This part carries one side of a plastic box, 490 N, under the flange of its rim. It is fixed to the upright inner face of a 6 mm steel jaw, which has a 1 mm deep pocket for it. With the jaw closed, its face stands 1.3 mm outside the flange's edge, and the flange projects 13.5 mm from the box's panel. Opening moves the jaw out by 19.7 mm, and the rim must then pass freely. Two upright ribs on the panel leave 259 mm between them, and a bearing stub's root begins 78 mm below the flange. The jaw comes down over the box from above, often off centre, and flange heights vary a little. 240 a year.

How far it stands out is a compromise. A 12 mm bar set 1 mm into the pocket projects 11 mm: 9.7 mm under the flange when closed, and 10 mm clear of the rim when open.

The length of 240 mm passes between the ribs with almost 10 mm at each end and spreads 490 N to about 0.3 MPa on the plastic. A height of 40 mm stiffens the thin jaw plate and stays above the stub.

I saw it from 40 × 12 S355 flat bar and mill three slopes. The underside is a ramp 20° from upright, so a rim that lands on it slides past; its toe ends level with the jaw's face, where nothing can catch. A 2 mm chamfer at the top front edge picks up a flange that sits low. A 4 mm bevel at the top back edge takes the weld, which can be ground flush so that no bead meets the box.

The model, in CadQuery:

```python
"""Ledge."""

from math import radians, tan
import cadquery as cq

LEDGE_T, LEDGE_H, LEDGE_L = 12, 40, 240  # bright flat bar that goes under the rim's flange and stiffens the jaw
LEDGE_LEAD_IN = 2
LEDGE_RAMP = 20  # from upright; the underside takes the box's rim from the jaw's face past the ledge
LEDGE_BEVEL = 4  # holds the weld, so that no bead stands where the box bears
SEAT_DEPTH = 1


def ledge_section():
    """X runs from the back of the bar toward the box, Y up from its top."""
    ramp_top = (LEDGE_T - SEAT_DEPTH) / tan(radians(LEDGE_RAMP)) - LEDGE_H
    return (
        cq.Workplane("XY")
        .polyline([
            (0, -LEDGE_BEVEL),
            (0, -LEDGE_H),
            (SEAT_DEPTH, -LEDGE_H),
            (LEDGE_T, ramp_top),
            (LEDGE_T, -LEDGE_LEAD_IN),
            (LEDGE_T - LEDGE_LEAD_IN, 0),
            (LEDGE_BEVEL, 0),
        ])
        .close()
    )


ledge = ledge_section().extrude(LEDGE_L / 2, both=True)

result = ledge
```
